At 2,800 rpm in deionised water, this plate closes the rear of a wafer dryer's welded cage and joins it to the spindle, inside a 320 mm bowl. Behind it lies a 206 mm drive plate with a 34.98 mm pilot, four M6 threads on a 186 mm circle, where it crosses the x and y axes, and two M4 threads at x ±58; in front, as x/y in mm from the axis, stand rods with tenons 8 mm thick and 7 mm long at ±103/−47, ±60/−113, ±112/50.5 and ±25/104, six guide bars between 105 and 130 mm radius, and balance weights of 62 × 20 mm at 0/132 and 27 × 12 mm at 0/−133. If the rotor is started without its cassette, 3.1 kN of imbalance acts 107 mm in front of the plate; 40 are needed a year.

The cage must run true and still come off the spindle, so the plate centres on a pilot and is held by screws. It is 316L, as the cage is welded to it. A laser cuts the blank; pilot bore and rod seats are then machined from one zero.

The 35 mm bore has 0.02 mm of play on the pilot. It is ground only after the cage is welded on, because welding pulls the plate.

The diameter of 296 mm just covers the larger balance weight, whose corners lie at 145 mm radius, and leaves 12 mm to the bowl.

At 8 mm thick, the plate lets the 7 mm tenons end 1 mm below its rear face. The weld fills that space. Welding pulls this face too, and it sets how square the cage runs, so it is skimmed flat for the drive plate in the same clamping as the bore is ground; the few tenths that this takes leave weld over the tenons.

An empty start tips the joint with 3.1 kN × 0.115 m = 360 N m. If it tips about one M6 screw, the opposite one alone would hold that with 360 / 0.186 = 1.9 kN.

The part in CadQuery (millimetres):

```python
"""Rotor plate."""

from math import sqrt
import cadquery as cq

ROTOR_D = 296
ROTOR_T = 8
SPIGOT = 35
ROTOR_PCD = 186
INNER_SCREW_X = 58
CASSETTE_H = 152.5
CASSETTE_PLAY = 1  # in height; the cage is welded round a steel master of the pocket, which holds the rods to 0.2
TENON = 8
TIE_AT = (103, -47)
FOOT_AT = (60, -113)
FOOT_FLAT = 5
HOLD_DOWN_X = 112  # two more foot rods, turned over, lie above the cassette's flanges along their whole length
WAFER_D = 200
WAFER_OFF = 2  # the seated wafers lie so far below the axis
WAFER_PLAY = 1.5  # to the sleeves: more than the cassette can lift, and less than WAFER_OFF
KEEP_X = 25
SLEEVE_D = 15
KEEP_AT = (KEEP_X, WAFER_PLAY - WAFER_OFF + sqrt(((WAFER_D + SLEEVE_D) / 2) ** 2 - KEEP_X ** 2))
POCKET_TOP = FOOT_AT[1] + FOOT_FLAT + CASSETTE_H + CASSETTE_PLAY
HOLD_DOWN_AT = (HOLD_DOWN_X, POCKET_TOP + FOOT_FLAT)
CLEAR = {3: 3.4, 4: 4.5, 5: 5.5, 6: 6.6, 8: 9}
SIDES = (-1, 1)

INNER_HOLES = [(side * INNER_SCREW_X, 0) for side in SIDES]
ROD_SEATS = [(side * x, y) for x, y in (TIE_AT, FOOT_AT, HOLD_DOWN_AT, KEEP_AT) for side in SIDES]

result = (
    cq.Workplane("XY")
    .circle(ROTOR_D / 2)
    .circle(SPIGOT / 2)
    .extrude(-ROTOR_T)
    .faces(">Z")
    .edges()
    .chamfer(0.5)
    .faces(">Z")
    .workplane(origin=(0, 0, 0))
    .polarArray(ROTOR_PCD / 2, 0, 360, 4)
    .hole(CLEAR[6])
    .pushPoints(INNER_HOLES)
    .hole(CLEAR[4])
    .pushPoints(ROD_SEATS)
    .hole(TENON + 0.1)
)
```
